Nine of these are needed a year, to tie together the two side plates of a small robot's torso where no shelf or deck does so. The plates are 4 mm thick, with inner faces 108 mm apart, and have a 2.9 mm clearance hole at each end of the tie's line. At the tightest place the edge of a switch box lies 5.6 mm from that line. When the robot lies on its side, up to its whole weight of 80 N can press along the tie.

The tie must set a distance and hold it under push and pull, so I make it a round rod with square ends, 108 mm long. At 6 mm diameter it stays 2.6 mm clear of the switch box.

Each end has an M2.5 thread, 9 mm deep, for a screw through the side plate. Around the thread 23 mm² of metal remains, so 80 N gives only 3.5 MPa. Buckling is remote too: π² x 70 000 x 63.6 / 108² is about 3.8 kN. The diameter is therefore set by the wall round the thread, 1.75 mm, and by the shoulder that bears on the plate.

6061-T6 rod needs no turning on its outside. The lathe faces it to length, chamfers it by 0.3 mm and taps both ends.

CAD program (build123d, mm):

```python
"""Cross bar."""

from build123d import *

Z = Vector(0, 0, 1)
M25 = 2.5
TAP_DEPTH = 9  # threads in the rod's ends
INNER = 54  # from the rod's middle to the inner face of each side plate
ROD_D = 6


def bore(points, way, d, depth):
    """Holes that start at the points, on faces that look along way."""
    with Locations(*[Plane(Vector(p), z_dir=way) for p in points]):
        Cylinder(d / 2, depth, align=(Align.CENTER, Align.CENTER, Align.MAX), mode=Mode.SUBTRACT)


length = 2 * INNER
thread = M25
d = ROD_D

with BuildPart() as rod:
    Cylinder(d / 2, length)
    chamfer(rod.edges().filter_by(GeomType.CIRCLE), 0.3)
    for way in (1, -1):
        bore([(0, 0, way * length / 2)], Z * way, thread, TAP_DEPTH)

result = rod.part
```
